On a circular knitting machine with 96 feeds, 2,400 sinkers travel past at 1.28 m/s. A fixed cam must rock each one in over the new loop, once a feed.

A sinker pivots 11 mm above the tip of its tail and 21 mm below its throat. Its own spring presses the tail outward. With the tail tip at 407.75 mm radius the throat is out; it must go 2.5 mm in. Along the sinkers' travel it is fully in from 9.5 mm before a feed's middle to the middle, out by 4.5 mm after it, and stays out until 13.2 mm before the next.

The tips pass 1.5 to 4.5 mm below the tops of the cam boxes, which leave a rebate 844 mm across and 6 mm deep. The needle cylinder turns inside, clockwise seen from above, at 407.4 mm radius. Flat segments are screwed down over the rebate; each has a 4.2 mm hole at 415 mm radius, midway between two feeds. 120 a year.

The sinkers' own springs do the rocking, so the cam only has to hold the tails in, and let them out once a feed. That is a plain ring with a wavy bore.

Its lobes stand at 407.8 mm radius, 0.4 mm clear of the cylinder, and hold the sinkers upright. Between them lie 96 hollows. Their depth follows from the sinker's lever: 2.5 x 11 / 21 = 1.3 mm. The ramp that lets the tail out is 3.7 mm long; the one that pushes it back against its spring is 4.5 mm, and so less steep.

The ring is 6 mm thick, to fill the rebate, and covers the tails' 3 mm of travel with 1.5 mm to spare at each end. It is closed, so there is no joint for a tail to catch on.

I use a tempered rolled ring of 42CrMo4, turned, with the track milled, and nitride it against the rubbing of 2,400 tails. The segments clamp it. A 4 mm pin in a reamed hole, reaching up into one of the segments, keeps its timing.

CAD program (build123d, mm):

```python
"""Rocking ring. Its lobes hold the sinkers' tails in, and its hollows let them out. It is clamped in a rebate of the cam boxes, and pinned to one of the segments above it. The foot of the cam boxes is z = 0, and their tops are z = 170"""

from collections import namedtuple
from math import cos, radians, sin, sqrt, tan
from build123d import *

EASY = 0.12
FEEDS = 96
NEEDLE_R = 32 * 25.4 / 2
FEED_A = 360 / FEEDS
CYLINDER_R = NEEDLE_R + 1
CAM_R = CYLINDER_R + 0.4
CAM_BACK = 412
BOX_H = 170
ROCK_WAVE = [(-4.5, 0), (0, 1.3), (9.5, 1.3), (13.2, 0)]  # the throat is in while the needle rises, and out while it takes the yarn
ROCK_RING_R, ROCK_RING_Z, ROCK_PIN, ROCK_PIN_R = 422, BOX_H - 6, (4, 12), CAM_BACK + 3
UP = (0, 0, 1)
DOWN = (0, 0, -1)
CUT = Mode.SUBTRACT
STANDING = (Align.CENTER, Align.CENTER, Align.MIN)
Drilling = namedtuple("Drilling", "points direction d depth pitch counterbore fit", defaults=(None, None, False))


def polar(r, angle, aside=0):
    a = radians(angle)
    return r * cos(a) - aside * sin(a), r * sin(a) + aside * cos(a)


def way(place, direction):
    return tuple((place * Pos(*direction)).position - place.position)


def aim(point, direction):
    """A place whose z axis points that way; its x axis points up if z lies level."""
    return Plane(point, x_dir=UP if abs(direction[2]) < 1e-9 else None, z_dir=direction).location


def outline(corners, plane=Plane.XY):
    """A sketch through corners (u, v) or (u, v, radius)."""
    clockwise = sum((b[0] - a[0]) * (b[1] + a[1]) for a, b in zip(corners, corners[1:] + corners[:1])) > 0
    with BuildSketch(plane) as sketch:
        Polygon(*[c[:2] for c in corners[::-1 if clockwise else 1]], align=None)
        for u, v, radius in (c for c in corners if len(c) == 3):
            fillet(sketch.vertices().sort_by_distance((u, v, 0))[0], radius)
    return sketch.sketch


def turned(corners, mode=Mode.ADD, at=Location(), arc=360):
    """Revolves corners (r, z) about the z axis of a place."""
    revolve(at * outline(corners, Plane.XZ), Axis(at.position, way(at, UP)), arc, mode=mode)


def pins(points, direction, d, length, mode=Mode.ADD):
    with Locations(*[aim(p, direction) for p in points]):
        Cylinder(d / 2, length, align=STANDING, mode=mode)


def holes(points, direction, d, depth):
    pins(points, direction, d, depth, CUT)


def drill(table, pointed=False):
    for row in table:
        holes(row.points, row.direction, row.d, row.depth)
        if row.counterbore:
            holes(row.points, row.direction, *row.counterbore)
        for point in row.points if pointed else ():
            r = (row.d - (row.pitch or 0)) / 2
            turned([(0, row.depth), (r, row.depth), (0, row.depth + r * tan(radians(20)))], CUT, aim(point, row.direction))


def rocking_track():
    return [polar(sqrt(CAM_R ** 2 - y ** 2) + depth, FEED_A * k, y) for k in range(FEEDS) for y, depth in ROCK_WAVE]


def rocking_ring_holes():
    return [Drilling([(*polar(ROCK_PIN_R, FEED_A / 2), BOX_H)], DOWN, ROCK_PIN[0], BOX_H - ROCK_RING_Z + 2, fit=True)]


track = rocking_track()
with BuildPart() as p:
    with BuildSketch(Plane.XY.offset(ROCK_RING_Z)):
        Circle(ROCK_RING_R - EASY / 2)
        Polygon(*track, align=None, mode=CUT)
    extrude(amount=BOX_H - ROCK_RING_Z)
    drill(rocking_ring_holes())

result = p.part
```
